A hollow rod, 55 mm across, slides out of the top of a robot's spring balancer. Design the ring that guides it there and keeps dirt out. The guide must need no grease.

Datum: the underside of the barrel's top wall, z = 0, outwards positive. The wall is 24 thick with a bore of 70. Use a standard lined bush, 55 × 60 × 30, and a wiper, 55 × 63 × 7. When the rod is fully in, its ground surface ends at z = 1. A collar 54 across and a neck of 44 × 25 follow it down into your ring.

Below the wall a spring sleeve with a bore of 76 surrounds the ring, and there is 100 mm of depth. Friction on the rod must not pull the ring out. Two per robot, 2,000 a year.

The wiper has to stay on the ground surface when the rod is fully in, so it can't sit at the outer end. It lies at z = −12 to −5, with 6 mm of ground rod still above it. The bush lies directly below, from −43 to −13. That makes the ring 72 mm long, most of it inside the barrel.

It is turned from C45 tube. The bush is pressed into a 60 bore against a lip of 57. Above it the bore is 63 right up to the mouth, so the wiper goes in from outside and the 54 collar comes down with 4.5 mm to spare all round.

Outside, the lower part is 75, which just enters the 76 sleeve. The stem is 70.06 for a press fit in the wall. The step between them bears on the wall's underside, so the outgoing rod can't draw the ring out.

CAD program (FreeCAD, mm):

```python
"""Guide ring. The brief's z = 0, the underside of the wall, is z = SPRING_SEAT = 654 here; outwards is positive in both."""

import FreeCAD as App
import Part
from FreeCAD import Vector

PRESS = 0.06


def revolved(points):
    """A solid from its half section (r, z)."""
    points = [Vector(r, 0, z) for r, z in points]
    face = Part.Face(Part.makePolygon(points + points[:1]))
    return face.revolve(Vector(0, 0, 0), Vector(0, 0, 1), 360)


WIPER = (55, 63, 7)
ROD_BUSH = (55, 60, 30)
ROD_D = ROD_BUSH[0]
SPRING_SEAT = 654
WIPER_AT = 642  # the wiper's inner end; its lip stays on the ground surface when the rod is fully in

start = 608
end = 680
edge = 0.5  # every outer corner has a lead-in

seat_r = 75 / 2
press_r = (70 + PRESS) / 2
rod_r = (ROD_D + 2) / 2
bush_r = ROD_BUSH[1] / 2
wiper_r = WIPER[1] / 2
bush_at = WIPER_AT - ROD_BUSH[2] - 1

outside = [
    (seat_r - edge, start),
    (seat_r, start + edge),
    (seat_r, SPRING_SEAT - edge),
    (seat_r - edge, SPRING_SEAT),
    (press_r, SPRING_SEAT),
    (press_r, end - edge),
    (press_r - edge, end),
]
inside = [
    (rod_r + edge, start),
    (rod_r, start + edge),
    (rod_r, bush_at - edge),
    (rod_r + edge, bush_at),
    (bush_r, bush_at),
    (bush_r, WIPER_AT - edge),
    (bush_r + edge, WIPER_AT),
    (wiper_r, WIPER_AT),
    (wiper_r, end - edge),
    (wiper_r + edge, end),
]

result = revolved(outside + inside[::-1])
Part.show(result)
```
